Each ear of a giant robot head is a disc 890 mm across, about 23 kg, hung on the end of a steel arm. Design the part between arm and ear.
- Arm: 60 mm square tube, welded to the middle of the inner face. The tube's other end is closed.
- Ear: four M8 inserts on a 200 mm radius, at 45° to the axes below; bolts go in from the inner side.
- One person must be able to hang the ear before bolting it. Two 10 mm dowel holes in the ear are at 170 mm radius, opposite each other on a line through two inserts.
- From the inner side a hand must reach a plug at 178 mm radius on the x axis, which slopes 17° from the level, and a driver four screws at 110 mm radius on the x and y axes.
- Load: a 500 N push toward the arm, 260 mm below centre.
- Two a year, painted, indoors.

Plug and screws lie on the axes, the bolts between them. That points to a cross: a hub of 80 mm radius with four arms 70 mm wide, open exactly where hands and drivers go. A full disc would cover them all.

The push adds 130 N m to its 500 N, so the lowest bolt, 177 mm below the centre, sees about 287 + 125 = 412 N. Where an arm leaves the hub the lever is 128 mm, and 53 N m on 70 x 8 mm gives 71 MPa. Hence 8 mm S235, laser cut flat.

Two holes reamed 0.03 mm under size hold pressed dowels, on which the ear hangs while the bolts are started in 9 mm holes. A 12 mm hole in the middle vents the arm, which this plate would otherwise seal during welding.

The model, in CadQuery:

```python
"""Ear plate."""

import math
import cadquery as cq

EAR_PLATE_T = 8
EAR_BOLT_R = 200
EAR_DOWEL_R = 170
CLEAR = {3: 3.4, 4: 4.5, 5: 5.5, 6: 6.6, 8: 9, 10: 11, 12: 14}
DOWEL_D = 10
DOWEL_PRESS = 0.03
EAR_VENT = 12
EAR_ARM_W, EAR_HUB_R = 70, 80


def sin(a):
    return math.sin(math.radians(a))


def cos(a):
    return math.cos(math.radians(a))


def ring_of(radius, count, start=0):
    return [(radius * cos(start + 360 * k / count), radius * sin(start + 360 * k / count)) for k in range(count)]


EAR_BOLTS = ring_of(EAR_BOLT_R, 4, 45)
EAR_DOWELS = ring_of(EAR_DOWEL_R, 2, 45)


def ear_plate_blank():
    blank = cq.Workplane("XY").circle(EAR_HUB_R).extrude(EAR_PLATE_T)
    for angle in (45, -45):
        arm = cq.Workplane("XY").slot2D(2 * EAR_BOLT_R + EAR_ARM_W, EAR_ARM_W, angle).extrude(EAR_PLATE_T)
        blank = blank.union(arm)
    return blank


result = (
    ear_plate_blank()
    .faces(">Z")
    .workplane(origin=(0, 0, 0))
    .hole(EAR_VENT)
    .pushPoints(EAR_BOLTS)
    .hole(CLEAR[8])
    .pushPoints(EAR_DOWELS)
    .hole(DOWEL_D - DOWEL_PRESS)
)
```
